Requirements for a cover over the motor leads on a quadcopter's arm, where a loose wire could reach the propeller:

- The arm's top face is flat and at least 9 mm wide between 20 and 62 mm from the motor axis. Cover most of that length.
- Three leads, each 1.5 mm in diameter, lie side by side and take up 4.6 mm. Their tops are up to 3.35 mm above the arm.
- A heat-shrink sleeve ends 19.5 mm from the axis and must stay free.
- The propeller's seat is 13.3 mm above the arm.
- The arm gets no extra holes, and the cover must come off when an arm is changed.
- It sees stones, damp grass and sun, but carries no load in flight.
- 4,000 a year, at very low cost.

A plain channel, open at the bottom, has the same section all along. It can therefore be sawn from extruded ABS, with no mould and no second operation. The ABS must be black, coloured with carbon black, because sun makes unprotected ABS brittle.

The channel is 8.2 mm wide, so it stays 0.4 mm inside each edge of the arm. Walls of 1 mm leave an inside width of 6.2 mm for the 4.6 mm of leads. The inside height is 3.2 mm. Double-sided tape 0.2 mm thick under the cover raises the roof to 3.4 mm, which just clears the leads.

At 40 mm long, it covers the arm from 22 to 62 mm and ends 2.5 mm short of the sleeve. The top corners are rounded by 0.6 mm.

Tape needs no holes and peels off for a repair. Only the two wall edges bond directly, 2 × 1 × 40 = 80 mm², so a hard scrape may tear the cover off.

The part in CadQuery (millimetres):

```python
"""Wire cover.

x = 0 is the end 62 mm from the motor axis, and x runs toward the motor.
z = 0 is the underside of the walls, on the tape, 0.2 mm above the arm.
"""

import cadquery as cq

COVER_L = 40
COVER_W = 8.2
COVER_H = 4.2
COVER_WALL = 1
COVER_R = 0.6


channel = (
    cq.Workplane("XY")
    .box(COVER_L, COVER_W - 2 * COVER_WALL, COVER_H - COVER_WALL, centered=(False, True, False))
    .edges("|X and >Z")
    .fillet(COVER_R)
)

cover = (
    cq.Workplane("XY")
    .box(COVER_L, COVER_W, COVER_H, centered=(False, True, False))
    .edges("|X and >Z")
    .fillet(COVER_R)
    .cut(channel)
)

result = cover
```
